- Two of these carry a loose glass shelf inside a balance's draft shield. The shelf is drawn out forwards and pushed back in by hand.
- Datum: the screw axis, at the face of a boss on the rear wall. The post points forwards from there.
- An M4 x 20 screw comes through the boss from behind and stands 7 mm out of its face.
- The shelf's underside lies 6.5 mm above the axis. The glass reaches 168.5 mm forward of the boss face and weighs 2.3 N. A lip on the wall holds its rear edge down, 16.5 mm behind the face.
- With 2 N on the shelf's front edge, each post bears about 8 N near its tip.
- Side room: 10 mm from the axis.
- An open door leaves the post 24 mm of length before it juts into the loading opening.
- Wiped with ethanol and detergent. 6,000 a year.

The shelf is a cantilever: the posts are its fulcrum and the wall's lip holds its tail. The further forward the posts reach, the less the glass pulls on that lip. I use 20 of the 24 mm.

Each post is turned to 16 mm from stainless 303, which cuts freely, resists the cleaners and needs no coating. It is polished.

A flat milled 6.5 mm above the axis, along the whole length, is the shelf's seat. It is 9.3 mm wide, so the glass rests on a strip and not on a line.

The nose has a 2.5 mm chamfer. Where the chamfer cuts the flat it leaves a ramp 1 mm deep, which lifts the glass onto the seat as it is pushed in.

The M4 thread is 9 mm deep, so the screw's 7 mm clamp the post before they reach the bottom.

CAD program (OpenSCAD, mm):

```openscad
// Shelf post, stood on its rear end: z = 0 is the boss face, z points forwards and y up.

$fn = 96;

PITCH = 0.7;  // M4
POST_DROP = 6.5;
POST_PROFILE = [[5.5, 20], [8, 17.5], [8, 0]];
eps = 0.01;

// Blind thread, upwards from z = 0; the drill goes two pitches further.
module tapped(d, depth) {
    translate([0, 0, -eps]) {
        cylinder(d = d, h = depth + eps);
        cylinder(d = d - PITCH, h = depth + 2 * PITCH + eps);
    }
}

difference() {
    rotate_extrude()
        polygon(concat([[0, 20]], POST_PROFILE, [[0, 0]]));
    tapped(4, 9);
    translate([-9, POST_DROP, -eps])
        cube([18, 9 - POST_DROP, 20 + 2 * eps]);
}
```
